A pipette's thin piston needs a link to the rod that the thumb pushes. The link also carries the return spring and ends the measured stroke. Depths count down from the face that the rod presses on.

- The rod's foot is a flat of Ø2 mm and presses with up to 40 N. It isn't fastened here.
- The piston is ground stainless steel, Ø1.32 × 42 mm. A waist of Ø1.02 mm, 1.5 mm long, begins 3 mm from its upper end. Its lower end must sit at 65 mm.
- At rest a stop collar lies at 17.25 mm, with a flat top from Ø6.2 to Ø12.5 mm. It must be met after 15.25 mm of travel.
- The return spring, Ø5.4 mm outside with 0.5 mm wire, pushes up at 2 mm depth. It is 85 mm long when free and 55 mm at rest.
- The guide bore is Ø10.6 mm at its narrowest and Ø11 mm at its lower end, which is at 17.25 mm at rest. Below that it opens to Ø12.7 mm.
- When fully pressed, after 19.25 mm of travel, the next part below is at 35.7 mm.
- Yearly need: 10,000.

The distances to the collar give a flange 2 mm thick. Its underside meets the collar and seats the spring. At Ø10.4 mm it runs in the guide bore with 0.1 mm a side at the narrowest place and keeps the piston central as far as that bore goes. Fully pressed, its top is 2 mm below the bore's end, and a square upper edge could catch there on the way back: it would have 0.3 mm a side to enter by, while the stem, with the spring's wire round it, can shift 0.6 mm in the collar, and the collar 0.1 mm in its own bore. So that edge has a chamfer of 0.6 mm all round, which gives it 0.9 mm a side.

A spring 85 mm long and 5.4 mm wide would buckle, so a stem, Ø4 mm under the flange, runs down inside it to a depth of 31 mm. It tapers to Ø3.4 mm near its end, which gives the mould its draft.

Acetal is moulded directly round the piston. That saves a joint and sets the piston straight, since the mould holds it. It grips the top 8 mm; plastic fills the waist and locks it endwise, with about 1 mm of wall round the piston at the stem's end. Above the piston the stem is solid, so the rod presses on full material: 40 N on Ø2 mm is 13 MPa. A flat on the flange, 0.5 mm deep, keeps the gate's scar off the bore.

The model, in CadQuery:

```python
"""Piston holder. Here z counts up from the stem's lower end; the face that the rod presses on, from which the brief counts down, is at z = 31."""

import cadquery as cq

PISTON_D = 1.32
PISTON_L = 42
PISTON_GRIP = 8
PISTON = [(PISTON_D / 2 - under, z) for under, z in ((0.15, 0), (0, 0.5), (0, PISTON_L - 5), (0.15, PISTON_L - 4.5), (0.15, PISTON_L - 3), (0, PISTON_L - 2.5), (0, PISTON_L))]
HOLDER_D, HOLDER_T, HOLDER_L, STEM_D = 10.4, 2, 31, 4
GATE_FLAT = 0.5
HOLDER_EDGE = 0.6  # chamfer that leads the flange back into the guide bore


def turned(*points):
    """A solid of revolution about z from (radius, height) corners."""
    return cq.Workplane("XZ").polyline(points).close().revolve(360, (0, 0, 0), (0, 1, 0))


def make_piston():
    # Ground, with a lead-in for the seal and a waist that keys it in its holder
    return turned((0, 0), *PISTON, (0, PISTON_L))


# Moulded over the piston. Its flange meets the first stop, its stem guides the return spring
under = HOLDER_L - HOLDER_T
gate = (
    cq.Workplane("YZ")
    .workplane(offset=HOLDER_D / 2 - GATE_FLAT)
    .rect(2 * HOLDER_D, 3 * HOLDER_L)
    .extrude(HOLDER_D)
)
holder = (
    turned((0, 0), (STEM_D / 2 - 0.5, 0), (STEM_D / 2 - 0.3, 0.6), (STEM_D / 2, under), (HOLDER_D / 2, under), (HOLDER_D / 2, HOLDER_L - HOLDER_EDGE), (HOLDER_D / 2 - HOLDER_EDGE, HOLDER_L), (0, HOLDER_L))
    .cut(gate)
    .cut(make_piston().translate((0, 0, PISTON_GRIP - PISTON_L)))
)

result = holder
```
